Two steel plates, 0.8 mm thick, form the frame of a switch lock. Three identical pins tie them together and hold them 10.4 mm apart, inner face to inner face. Each plate has a 2.05 mm hole for each pin.

Two of the pins are also pivots. One carries a plastic rotor with a 2.95 mm bore, the other a steel lever with 2.9 mm holes; the third is a stop for that lever. The worst load is on the rotor's pin, up to 80 N across its middle, when someone pushes hard on the key.

The joint has to be permanent and free of play, because the plates also seat the main springs. Outside the plates there is 0.6 mm of room. It works in dry cabinet air. We have no lathes for production, and need 1.5 million a year.

A shouldered rivet is pivot, spacer and fastener in one. The middle is 2.8 mm in diameter and exactly 10.4 mm long, so its shoulders set the distance between the plates. It leaves 0.1 mm of play in the lever and 0.15 mm in the rotor.

At 80 N in the middle the bending stress is 80 x 10.4 / 4 / 2.16 = 96 MPa, low for headed C10C. That soft steel also rivets without cracking. Cold heading extrudes both ends to 2.0 mm, so no lathe is needed.

The ends pass through the plates and are riveted over to heads 2.8 mm across and 0.4 mm high, inside the 0.6 mm allowed. Each shoulder gives the plate a ring 0.4 mm wide to be clamped against. Both ends are alike, so the pin can't go in the wrong way round. It is zinc plated.

The model, in CadQuery:

```python
"""Frame pin."""

import cadquery as cq

lock_x = 5.2
lock_t = 0.8
pin_d = 2.8
pin_end = 2

rivet_head = (2.8, 0.4)

pin = cq.Workplane("XY").circle(pin_d / 2).extrude(lock_x, both=True)
pin = (
    pin.union(cq.Workplane("XY").circle(pin_end / 2).extrude(lock_x + lock_t, both=True))
)
for s in (-1, 1):
    pin = pin.union(
        cq.Workplane("XY", origin=(0, 0, s * (lock_x + lock_t)))
        .circle(rivet_head[0] / 2)
        .extrude(s * rivet_head[1])
    )

result = pin
```
